A folded trough collects glass splinters and is open at both ends. Please design the plate that closes an end; four are needed a year.

The trough is 1.5 mm stainless 304, with a U section 600 mm wide and 170 mm high outside and an outer bend radius of 3 mm. The datum is its underside. The joint must hold fine dust. Nothing may rise above 170 mm, because the trough slides out under a switch, and there is under 150 mm free beyond its rear end.

Full, it weighs about 26 kg. One person draws it out, and two carry it by its ends, about 130 N each, with gloves on. The glass lies no deeper than 100 mm.

A separate handle would stick out and need fixing, so the plate carries its own grip. It is a flat laser-cut blank of the trough's own 1.5 mm stainless 304, so that both edges melt alike when it is welded on along the whole U.

The outline follows the section, 600 x 170 mm with 3 mm corners, and leaves no gap at the bends. A hand slot of 120 x 30 mm takes a gloved hand. Its centre is 130 mm up, so its lower edge, at 115 mm, stays above the deepest glass. A band of 25 mm remains over the slot to carry the 130 N. The laser cuts slot and outline in one go, and the edges are deburred because hands go there.

CAD program (build123d, mm):

```python
"""Bin end."""

from build123d import *

BEND_R = {1.5: 1.5, 2: 2.5, 3: 4, 4: 5, 6: 8}  # inside radius for each sheet thickness
BIN_T = 1.5
BIN_L = 600
BIN_H = 170

with BuildPart() as plate:
    with BuildSketch(Plane.XZ):
        RectangleRounded(BIN_L, BIN_H, BEND_R[BIN_T] + BIN_T, align=(Align.CENTER, Align.MIN))
        with Locations((0, BIN_H - 40)):  # hand hole
            SlotOverall(120, 30, mode=Mode.SUBTRACT)
    extrude(amount=BIN_T)

result = plate.part
```
